- Upper left skin over the engine bay of an unmanned helicopter, removable for service.
- Datum: mast axis, x forward, y left, z up from the ground. Outer surface supplied.
- Seams: x −830 and −12, y 0, z 550. Ahead of x −350 a side door fills everything below a line from z 784 (x −350) to 811 (x −12).
- M4 threads 3.1 mm under the surface: five near z 558, one at the tail, five at x −358.
- Openings: 244 mm round the mast; an exhaust bell on the centreline, about 150 mm across where it leaves the skin near x −735, z 778, its axis rising aft at 49° to a mouth at x −824, z 881; a 128 × 144 mm louvre at x −465, z 838; an air screen at x −242 to −60, z 830 to 887.
- Screen, joint strip and stiffener behind it take 25 rivets, 3 mm.
- A hot muffler and the exhaust bell sit inside; air outside at 28 m/s.
- Six a year.

Heat decides the material. ASA would suit the weather but softens near 100 °C, and this panel closes over a muffler and exhaust. PPSU holds its shape to around 200 °C and can still be vacuum-formed, so six a year need only one simple tool. Sunlight embrittles it, though, so the outside must get a heat-resistant coat that blocks UV before the panel flies. The seam on the centreline leaves a half shell without undercuts. Its tool is hollow, to keep the outside true, and must lean, so that the shell lifts out inward, downward and forward. Straight sideways, 0.95 m² of skin and tool sides would have to come from 0.33 m² of sheet, and a 3 mm wall would need sheet of almost 9 mm. On the leaning tool the sheet stretches about 1.4 times, so 4 mm sheet leaves a mean wall near 3 mm.

The wall is drawn at 3 mm; forming leaves it uneven, so the inside is dressed back to 3 mm where it comes out thicker over a frame, sill or strip. Edges stop 0.8 mm short of the seams at the door, sill and centreline. Openings are routed after forming: the door's notch, the air screen's window, the slanted oval for the louvre, the mast's arc and half of a 168 mm hole for the exhaust.

Eleven 4.5 mm screw holes and 25 rivet holes of 3.1 mm are drilled in a jig, since they must meet threads and strips behind the skin.

CAD program (CadQuery, mm):

```python
"""Left rear cowl."""

import math
import cadquery as cq

CLEAR = {4: 4.5}  # ISO 273 medium


def sin(degrees):
    return math.sin(math.radians(degrees))


def cos(degrees):
    return math.cos(math.radians(degrees))


SEAM_Z = 550  # the belly ends and the cowls begin here, on the widest line
SKIN = 3
POD_ROWS = [
    (-860, 432, (35, 434), (72, 470), (80, 550, 25), (66, 592), (48, 606), (36, 622), (30, 642), (17, 652), 653),
    (-830, 430, (38, 432), (78, 468), (86, 550, 26), (72, 594), (52, 610), (39, 626), (32, 645), (18, 655), 656),
    (-785, 426, (50, 428), (102, 464), (118, 550, 28), (100, 598), (76, 620), (56, 638), (42, 655), (22, 665), 667),
    (-755, 423, (62, 425), (125, 460), (148, 550, 32), (130, 618), (106, 652), (82, 678), (58, 696), (30, 705), 708),
    (-725, 419, (74, 421), (150, 457), (180, 550, 38), (165, 660), (142, 730), (112, 772), (78, 796), (40, 808), 812),
    (-688, 414, (88, 417), (178, 453), (214, 550, 44), (204, 705), (184, 800), (148, 856), (102, 886), (52, 900), 904),
    (-640, 408, (104, 411), (210, 448), (252, 550, 48), (240, 725), (212, 830), (168, 888), (114, 920), (58, 934), 938),
    (-560, 396, (125, 400), (255, 442), (302, 550, 50), (276, 735), (238, 848), (180, 906), (120, 936), (60, 951), 955),
    (-470, 383, (145, 387), (298, 436), (350, 550, 50), (316, 740), (252, 858), (184, 912), (124, 950), (62, 971), 975),
    (-345, 365, (168, 369), (348, 428), (408, 550, 50), (368, 735), (278, 862), (190, 905), (130, 975), (66, 1001), 1005),
    (-230, 354, (185, 358), (385, 422), (452, 550, 50), (408, 730), (300, 862), (200, 908), (148, 1000), (74, 1030), 1034),
    (-120, 348, (195, 352), (410, 418), (482, 550, 50), (436, 728), (318, 864), (216, 914), (168, 1028), (84, 1056), 1059),
    (0, 345, (200, 349), (424, 416), (498, 550, 50), (452, 728), (328, 866), (226, 918), (172, 1040), (88, 1061), 1062),
    (110, 345, (200, 349), (428, 416), (503, 550, 50), (458, 728), (332, 868), (220, 918), (150, 1038), (78, 1058), 1059),
    (200, 347, (200, 351), (428, 418), (504, 550, 50), (460, 728), (334, 868), (206, 916), (142, 992), (74, 1014), 1016),
    (290, 351, (200, 355), (426, 420), (502, 550, 50), (460, 728), (334, 870), (200, 908), (134, 950), (70, 965), 967),
    (372, 357, (200, 361), (422, 424), (497, 550, 50), (460, 728), (330, 872), (196, 894), (128, 920), (66, 933), 936),
    (560, 378, (196, 382), (404, 438), (476, 550, 48), (450, 720), (312, 860), (182, 834), (118, 872), (60, 891), 895),
    (748, 408, (180, 412), (368, 462), (430, 550, 44), (410, 696), (280, 828), (168, 764), (108, 802), (55, 829), 833),
    (850, 444, (160, 447), (325, 484), (382, 565, 38), (360, 683), (246, 780), (150, 734), (96, 769), (48, 788), 792),
    (940, 484, (128, 487), (255, 515), (302, 582, 30), (286, 668), (194, 728), (122, 708), (78, 731), (39, 743), 746),
    (1005, 526, (90, 528), (174, 548), (206, 598, 21), (190, 654), (134, 686), (88, 685), (56, 694), (28, 699), 700),
    (1042, 563, (50, 564), (95, 577), (113, 608, 12), (102, 638), (74, 654), (50, 657), (31, 660), (15, 662), 662),
    (1055, 600, (10, 600), (19, 603), (23, 612, 3), (21, 619), (15, 622), (10, 623), (6, 624), (3, 624), 624),
]


def hermite(knots, values, s):
    """A curve through the values that never overshoots them."""
    k = min(max(sum(knot <= s for knot in knots) - 1, 0), len(knots) - 2)

    def rate(i):
        return [(b - a) / (knots[i + 1] - knots[i]) for a, b in zip(values[i], values[i + 1])]

    def slope(i):
        if i == 0:
            return rate(0)
        if i == len(knots) - 1:
            return rate(i - 1)
        return [2 * p * q / (p + q) if p * q > 0 else 0 for p, q in zip(rate(i - 1), rate(i))]

    h = knots[k + 1] - knots[k]
    t = (s - knots[k]) / h
    return [
        (1 + 2 * t) * (1 - t) ** 2 * a + t * (1 - t) ** 2 * h * p + t * t * (3 - 2 * t) * b + t * t * (t - 1) * h * q
        for a, b, p, q in zip(values[k], values[k + 1], slope(k), slope(k + 1))
    ]


def blend(points, u):
    """The cubic B-spline that a list of points steers, at u."""
    i, t = math.floor(u), u % 1
    weights = ((1 - t) ** 3 / 6, (3 * t ** 3 - 6 * t * t + 4) / 6, (-3 * t ** 3 + 3 * t * t + 3 * t + 1) / 6, t ** 3 / 6)
    return [sum(w * p for w, p in zip(weights, column)) for column in zip(*(points(i + k) for k in (-1, 0, 1, 2)))]


POD_NET = [
    [x, 0, keel, *bottom, *bilge, beam - 0.1 * band, mid - band, beam, mid, beam, mid + band, *flank, *shoulder, *foot, *side, *ridge, 0, crown]
    for x, keel, bottom, bilge, (beam, mid, band), flank, shoulder, foot, side, ridge, crown in POD_ROWS
]
POD_RUN = [0]
for a, b in zip(POD_NET, POD_NET[1:]):
    POD_RUN.append(POD_RUN[-1] + math.hypot(b[0] - a[0], 0.7 * max(abs(q - p) for p, q in zip(a[1:], b[1:]))))
POD_STEPS = 56
POD_STATIONS = [hermite(POD_RUN, POD_NET, k * POD_RUN[-1] / POD_STEPS) for k in range(POD_STEPS + 1)]


def pod_station(k):
    if 0 <= k <= POD_STEPS:
        return POD_STATIONS[k]
    end, inner = POD_STATIONS[:2] if k < 0 else (POD_STATIONS[-1], POD_STATIONS[-2])
    return [2 * a - b for a, b in zip(end, inner)]


def pod_point(u, v):
    """The outside of the pod: u runs from the keel (0) up the right side to the crown (11) and on down the left, v from the tail (0) to the nose."""
    x, *net = blend(pod_station, v)

    def corner(i):
        i %= 22
        return (-net[2 * i], net[2 * i + 1]) if i <= 11 else (net[2 * (22 - i)], net[2 * (22 - i) + 1])

    return cq.Vector(x, *blend(corner, u))


def pod_normal(u, v):
    along = pod_point(u, v + 0.01) - pod_point(u, v - 0.01)
    around = pod_point(u + 0.01, v) - pod_point(u - 0.01, v)
    return along.cross(around).normalized()


def solve(rising, goal, low, high):
    for _ in range(32):
        middle = (low + high) / 2
        if rising(middle) < goal:
            low = middle
        else:
            high = middle
    return low


def pod_v(x):
    return solve(lambda v: pod_point(0, v).x, x, 0, POD_STEPS)


def on_flank(x, z):
    """The point on the left outside at station x and height z, and the way out of it."""
    v = pod_v(x)
    u = 22 - solve(lambda u: pod_point(u, v).z, z, 0, 11)
    return pod_point(u, v), pod_normal(u, v)


def on_top(x, y):
    """The same at a half breadth on top."""
    v = pod_v(x)
    u = 22 - solve(lambda u: pod_point(u, v).y, -y, 5, 11)
    return pod_point(u, v), pod_normal(u, v)


def pod_body(depth=0):
    """The solid that lies depth under the outside."""
    rings = []
    for v in range(POD_STEPS + 1):
        points = [pod_point(u / 2, v) - pod_normal(u / 2, v) * depth for u in range(44)]
        if v in (0, POD_STEPS):
            x = pod_point(0, v).x + (0.5 if v == 0 else -1) * depth
            points = [cq.Vector(x, p.y, p.z) for p in points]
        edge = cq.Edge.makeSpline(points, periodic=True, parameters=list(range(45)))
        rings.append(cq.Wire.assembleEdges([edge]))
    return cq.Solid.makeLoft(rings)


MAST_SEAM_X, REAR_X, TAIL_X = -12, -350, -830  # upright seams
DOOR_STEP = (784, 811)
GAP = 0.8  # each panel stops this short of its seam
EDGE = 8  # from a seam to its screws
FAR = 1300
MAST_HOLE = 244
SIDE_MESH = [(-242, 830), (-60, 832), (-60, 880), (-242, 887)]  # x, z
LOUVRE_X, LOUVRE_Y, LOUVRE_Z, LOUVRE_D = -465, 247, 838, 128
LOUVRE_LEAN, LOUVRE_H = 10, 144  # its opening is cut at a slant, as an oval that looks round from the side
OUTLET = cq.Plane((-824, 0, 881), (0, 1, 0), (-cos(49), 0, sin(49)))  # mouth of the exhaust
OUTLET_HOLE_D = 168


def spread(start, end, count):
    return [start + (end - start) * k / (count - 1) for k in range(count)]


def step_z(x):
    return DOOR_STEP[0] + (DOOR_STEP[1] - DOOR_STEP[0]) * (x - REAR_X) / (MAST_SEAM_X - REAR_X)


def through_skin(places, diameter):
    """Drills for plain holes, square to the skin."""
    return cq.Workplane("XY").newObject(
        [cq.Solid.makeCylinder(diameter / 2, 15, point - way * 12, way) for point, way in places]
    )


# The M4 screws, into frames and sills
cowl_screws = [on_flank(x, SEAM_Z + EDGE) for x in spread(-730, -575, 3) + spread(-505, -425, 2)]
cowl_screws += [on_flank(TAIL_X + 11, 580)]
cowl_screws += [on_flank(REAR_X - EDGE, z) for z in (600, 705, 750, 860)]
cowl_screws += [on_top(REAR_X - EDGE, 45)]

land_rivets = [on_flank(MAST_SEAM_X - 9, z) for z in spread(850, 1020, 8)]
land_rivets += [on_flank(x, step_z(x) + 6) for x in (-315, -275)]

mesh_rivets = [on_flank(x, z) for x in (-251, -51) for z in (838, 858, 877)]
mesh_rivets += [on_flank(x, 886 - (x + 60) * 0.04) for x in spread(-225, -80, 5)]

doubler_rivets = [on_flank(x, z) for x, z in zip(spread(-259, -292, 4), spread(921, 966, 4))]

# Seen from the side: the notch for the door; the mesh window
notch_x = REAR_X - GAP
door_notch = (
    cq.Workplane("XZ")
    .polyline([(notch_x, 500), (notch_x, DOOR_STEP[0] + GAP), (30, step_z(30) + GAP), (30, 500)])
    .close()
    .extrude(-FAR)
    .edges("|Y").edges("<X").edges(">Z")
    .fillet(5)
)
mesh_window = cq.Workplane("XZ").polyline(SIDE_MESH).close().extrude(-FAR).edges("|Y").fillet(6)

louvre_opening = (
    cq.Workplane(cq.Plane((LOUVRE_X, LOUVRE_Y, LOUVRE_Z), (1, 0, 0), (0, cos(LOUVRE_LEAN), sin(LOUVRE_LEAN))))
    .workplane(offset=-120)
    .ellipse(LOUVRE_D / 2, LOUVRE_H / 2)
    .extrude(240)
)
mast_hole = cq.Workplane("XY", origin=(0, 0, 950)).circle(MAST_HOLE / 2).extrude(FAR - 950)
outlet_hole = cq.Workplane(OUTLET).workplane(offset=-220).moveTo(0, -13).circle(OUTLET_HOLE_D / 2).extrude(181)

result = (
    cq.Workplane("XY")
    .box(MAST_SEAM_X - GAP - TAIL_X, FAR - GAP, FAR - SEAM_Z - GAP, centered=False)
    .translate((TAIL_X, GAP, SEAM_Z + GAP))
    .intersect(pod_body())
    .cut(pod_body(SKIN))
    .cut(door_notch)
    .cut(mesh_window)
    .cut(louvre_opening)
    .cut(mast_hole)
    .cut(outlet_hole)
    .cut(through_skin(cowl_screws, CLEAR[4]))
    .cut(through_skin(land_rivets + mesh_rivets + doubler_rivets, 3.1))
)
```
